- Longest bone of a robotic finger, 44 mm from knuckle axis (z 0) to middle joint. 25 needed yearly.
- Knuckle: a 6.6 mm tongue with rigid 6 mm journals out to x ±6.8. A closed fork can't pass over them, so the ear at -X is a separate piece. Its tenon, 3.3 mm thick, is 8.4 wide at z 6.2, 6 at z 14 and 8.4 from z 18 to 20, centred on y -0.8.
- Middle joint: a tongue 6.6 wide and 12 across, on a 5 mm pin with a 6.4 x 1 mm head. Both joints turn 0 to 90° and mustn't bend back.
- Tendons (0.5 mm): one ends behind the +X ear, lever 5 mm; one runs along the back at y 5; one goes from the knuckle's axis to x -1.4, y -5 at z 44. A fourth starts in this bone at x 1.4 and is set to length at assembly.
- Pulls: 49 N, 78 N at the peak.
- Keepers: in the thumb, two steel pins, 2 x 10 mm, are bonded across the back over the tendon there, at y 6.5, z 17.4 and 29.2.
- Joint sensors, not fitted yet, need two holders on the +X flank: a 2.6 mm stud out to x 8 at y -3.6, z 37, and a block out to x 9 at y -5.6 to -2, z 6.5 to 9.2.

One ear is printed with the bone. The other flank has a waisted recess for the loose ear, which goes in after the journal. The piece is resin, printed on its side so that both bores stand upright and come out round.

The bone is 13.6 mm wide and 13 deep, cut back in front at both ends so that the joints close to a right angle. The journal's bore is 6.3 mm, which leaves 0.15 mm all round. The upper fork is 12.4 mm wide, with one ear counterbored for the pin's head. The heel of each ear stops the joint when it is straight.

The flexor's channel curves on a 20 mm radius from the knuckle's axis to the front of the next drum. The back tendon lies in a trough under two bridges.

For the adjustable tendon there is a 6.2 mm pocket with a bore for a brass M2 insert. The tendon is clamped on brass, so the resin isn't squeezed.

The part in CadQuery (millimetres):

```python
"""First segment."""

import math
import cadquery as cq

FIRST_L = 44
BONE_W, MIDDLE_JOINT_W, END_JOINT_W, BONE_FRONT, DRUM_R = 13.6, 12.4, 11.4, 7, 6
TONGUE_W = 6.6
GAP = 0.2
BOND = 0.1
FORK_W, SHOULDER = TONGUE_W + 2 * GAP, DRUM_R + GAP
PIN_D = 5
PIN_PLAY = 0.3
HEAD_D = 6.4
HEAD_T = 1
HEAD_X, EAR_EDGE_R = END_JOINT_W / 2 - HEAD_T, 0.5  # a head's seat, from the digit's middle
KNUCKLE_D = 6
EAR_TENON, TENON_Y = [(4.2, SHOULDER), (3, 14), (4.2, 18), (4.2, 20)], -0.8  # half width, z; one ear is bonded in after its journal is fitted
TENDON_D = 0.5
CLAMPED_D = 0.4
CHANNEL_D = 1.3
KNOT_D = 2.2
TENDON_R = 5  # every tendon's lever on its drum
THROAT_W = 1
BELL_R = 20
GROOVE_R, GROOVE_W = TENDON_R - 0.3, 4.4
SIDE_X, FLEXOR_X, COUPLING_X = 5.15, -1.4, 1.4  # the planes in which the tendons run
EAR_KNOT_Y = 4.6
COUPLING_DIP = 35
TAKE_UP_R = 1.3
TAKE_UP_ROOM = 6.2
TAKE_UP = (COUPLING_X + TAKE_UP_R, 2, 24.7)  # the brass face on which that tendon is clamped to length
INSERT_D = 3.6
INSERT_L = 4
INSERT_HEAD_T = 0.5
LUG_D, LUG_Y, LUG_BACK, LUG_X = 2.6, -3.6, 7, 8  # holder for a joint sensor, before the middle joint
FIRST_BRIDGES = (20.2, 32)
FIRST_KEEPERS = (17.4, 29.2)
KEEPER_D, KEEPER_L, KEEPER_Y = 2, 10, 6.5


def panel(u0, u1, v0, v1):
    return [(u0, v0), (u1, v0), (u1, v1), (u0, v1)]


def along_x(points, x0, x1):
    """Extrudes a polygon drawn in (y, z)."""
    return cq.Workplane("YZ", origin=(x0, 0, 0)).polyline(points).close().extrude(x1 - x0)


def along_z(points, z0, z1):
    """Extrudes a polygon drawn in (x, y)."""
    return cq.Workplane("XY", origin=(0, 0, z0)).polyline(points).close().extrude(z1 - z0)


def rod_x(d, y, z, x0, x1):
    return cq.Workplane("YZ", origin=(x0, y, z)).circle(d / 2).extrude(x1 - x0)


def rod_y(d, x, z, y0, y1):
    return cq.Workplane("XZ", origin=(x, y0, z)).circle(d / 2).extrude(y0 - y1)


def bore(d, z, x0, x1, lead=0.3):
    """A hole along X with a lead-in at both mouths."""
    r = d / 2
    return (
        cq.Workplane("XZ", origin=(0, 0, z))
        .polyline([(x0, 0), (x0, r + lead), (x0 + lead, r), (x1 - lead, r), (x1, r + lead), (x1, 0)])
        .close()
        .revolve(360, (0, 0), (1, 0))
    )


def bell_mouth(d, radius, land, reach, z):
    """A hole down from z whose wall curves away below its land, for a tendon that slides round the mouth."""
    mouth_r = d / 2 + radius - math.sqrt(radius**2 - (reach - land / 2) ** 2)
    return (
        cq.Workplane("XZ", origin=(0, 0, z))
        .lineTo(d / 2, 0)
        .lineTo(d / 2, -land / 2)
        .tangentArcPoint((mouth_r, -reach), relative=False)
        .lineTo(0, -reach)
        .close()
        .revolve(360, (0, 0), (0, 1))
    )


def rounded_way(corners, radius):
    """(point, direction) at both ends of a line through the corners, and at both ends of the arc that rounds each corner."""
    corners = [cq.Vector(*c) for c in corners]
    ways = [(b - a).normalized() for a, b in zip(corners, corners[1:])]
    stations = [(corners[0], ways[0])]
    for corner, before, after in zip(corners[1:], ways, ways[1:]):
        reach = radius * math.tan(before.getAngle(after) / 2)
        stations += [(corner - before * reach, before), (corner + after * reach, after)]
    return [*stations, (corners[-1], ways[-1])]


def channel(stations, d):
    """The round passage along a rounded way."""
    edges = [
        cq.Edge.makeTangentArc(a, way, b) if k % 2 else cq.Edge.makeLine(a, b)
        for k, ((a, way), (b, _)) in enumerate(zip(stations, stations[1:]))
    ]
    start, way = stations[0]
    return (
        cq.Workplane(cq.Plane(origin=start, normal=way))
        .circle(d / 2)
        .sweep(cq.Wire.assembleEdges(edges), transition="transformed")
    )


def ear(z, way, width, side):
    """One ear of a fork of that width round the axis at z, reaching up (1) or down (-1), with its outer edge rounded.
    Its heel stops the joint from bending back."""
    diagonal = DRUM_R * math.sqrt(0.5)
    return (
        cq.Workplane("YZ", origin=(side * FORK_W / 2, 0, z))
        .moveTo(-DRUM_R, -way * SHOULDER)
        .lineTo(-DRUM_R, 0)
        .threePointArc((-diagonal, way * diagonal), (0, way * DRUM_R))
        .lineTo(5, way * DRUM_R)
        .lineTo(DRUM_R, way * 4.5)
        .lineTo(DRUM_R, -way * SHOULDER)
        .close()
        .extrude(side * (width - FORK_W) / 2)
        .faces(">X" if side > 0 else "<X")
        .edges("not <Z" if way > 0 else "not >Z")
        .fillet(EAR_EDGE_R)
    )


def knuckle_ear():
    """An ear of the first segment: the bearing of one journal, and the drum of one side tendon."""
    # The tendon's way over the drum to its knot at the back. It is open all over the front,
    # so that the tendon leaves on a tangent at any angle.
    wrap = (
        cq.Workplane("YZ", origin=(SIDE_X - CHANNEL_D / 2, 0, 0))
        .moveTo(-DRUM_R - 1, -DRUM_R - 1)
        .lineTo(1, -DRUM_R - 1)
        .lineTo(1, -math.sqrt(GROOVE_R**2 - 1))
        .threePointArc((-GROOVE_R, 0), (0, GROOVE_R))
        .lineTo(DRUM_R + 1, GROOVE_R)
        .lineTo(DRUM_R + 1, GROOVE_R + 1.1)
        .lineTo(-DRUM_R - 1, GROOVE_R + 1.1)
        .close()
        .extrude(CHANNEL_D)
    )
    return (
        ear(0, -1, BONE_W, 1)
        .cut(bore(KNUCKLE_D + PIN_PLAY, 0, FORK_W / 2, BONE_W / 2))
        .cut(wrap)
        .cut(along_x(panel(EAR_KNOT_Y - 0.2, DRUM_R, 3.8, SHOULDER), SIDE_X - 1.7, SIDE_X + 1.7))  # notch for the knot
    )


def ear_tenon(grow=0.0):
    side = [(half + grow, z + grow * (z == EAR_TENON[-1][1])) for half, z in EAR_TENON]
    return [(TENON_Y + y, z) for y, z in side] + [(TENON_Y - y, z) for y, z in side[::-1]]


def take_up_way(side):
    """From the clamp's face up to the bone's back: the coupling tendon's working strand (-1), which runs on in the trough, or its tail (1)."""
    x, y, z = TAKE_UP[0] + side * TAKE_UP_R, TAKE_UP[1] + CLAMPED_D / 2, TAKE_UP[2]
    corners = [(x, y, z), (x, y, z + 4.5), (x, TENDON_R, COUPLING_DIP), (x, TENDON_R, COUPLING_DIP + 1)]
    return rounded_way(corners if side < 0 else corners[:-1], 3)


def flexor_way():
    """From the knuckle's axis to the front of the middle joint's drum."""
    return rounded_way([(0, 0, SHOULDER - 1), (0, 0, SHOULDER + 6), (FLEXOR_X, -TENDON_R, FIRST_L - 0.7)], BELL_R)


# The bone between two joints, cut back in front so that they close to a right angle
x, y = BONE_W / 2, BONE_FRONT
piece = along_z(
    [(-x, DRUM_R), (-x, 1 - y), (1 - x, -y), (x - 1, -y), (x, 1 - y), (x, DRUM_R)],
    SHOULDER,
    FIRST_L - SHOULDER,
)
for z, way in ((SHOULDER, 1), (FIRST_L - SHOULDER, -1)):
    piece = piece.cut(along_x([(-DRUM_R, z), (-DRUM_R - 2, z + 2 * way), (-DRUM_R - 2, z)], -BONE_W, BONE_W))

piece = piece.union(knuckle_ear())
piece = piece.cut(along_x(ear_tenon(BOND), -BONE_W / 2, -FORK_W / 2))

# Two ears, one counterbored down to the seat of the pin's head
for side in (1, -1):
    piece = piece.union(ear(FIRST_L, 1, MIDDLE_JOINT_W, side))
piece = piece.cut(bore(PIN_D + BOND, FIRST_L, -MIDDLE_JOINT_W / 2, MIDDLE_JOINT_W / 2))
piece = piece.cut(rod_x(HEAD_D + BOND, 0, FIRST_L, HEAD_X, MIDDLE_JOINT_W))
x, tip = FORK_W / 2, FIRST_L + DRUM_R
lead_in = (
    cq.Workplane("XZ")
    .polyline([(-x - 0.3, tip), (x + 0.3, tip), (x, tip - 0.6), (-x, tip - 0.6)])
    .close()
    .extrude(DRUM_R, both=True)
)
piece = piece.cut(lead_in)

# The extensor's trough, the bridges over it, and the seats of the steel keepers
piece = piece.cut(along_z(panel(-GROOVE_W / 2, GROOVE_W / 2, GROOVE_R, DRUM_R + 1), 0, FIRST_L))
for z in FIRST_BRIDGES:
    bridge = [(-5, DRUM_R), (5, DRUM_R), (4, DRUM_R + 1.3), (-4, DRUM_R + 1.3)]
    piece = piece.union(along_z(bridge, z - 1.2, z + 1.2))
for z in FIRST_KEEPERS:
    piece = piece.cut(rod_x(KEEPER_D + BOND, KEEPER_Y, z, -KEEPER_L / 2 - BOND, KEEPER_L / 2 + BOND))

# The coupling tendon turns round its screw between a washer and the insert's head, so no resin is squeezed. Its tail comes out
# at the back, where it is drawn to length; once clamped, it is knotted and glued there as well
x, y, z = TAKE_UP
piece = piece.cut(rod_y(TAKE_UP_ROOM, x, z, y - INSERT_HEAD_T, DRUM_R))
piece = piece.cut(rod_y(INSERT_D + BOND, x, z, y - INSERT_L - 0.5, y))
for side in (1, -1):
    piece = piece.cut(channel(take_up_way(side), 2 * TENDON_D))
# The pocket for a glued stopper knot, 2 across, at the end of a channel
piece = piece.cut(rod_y(KNOT_D, x + TAKE_UP_R, COUPLING_DIP, TENDON_R - 0.6 - 0.8, DRUM_R + 1))

piece = piece.cut(channel(flexor_way(), THROAT_W + GAP))
piece = piece.cut(bell_mouth(CHANNEL_D, BELL_R, GAP, 4, SHOULDER + 4))  # the flexor's bell mouth

piece = piece.union(rod_x(LUG_D, LUG_Y, FIRST_L - LUG_BACK, END_JOINT_W / 2 - 1, LUG_X))
detector_holder = along_x(panel(-5.6, -2, 6.5, 9.2), 6, 9).edges("|X").fillet(0.8)
piece = piece.union(detector_holder)  # holder for a joint sensor's detector

result = piece
```
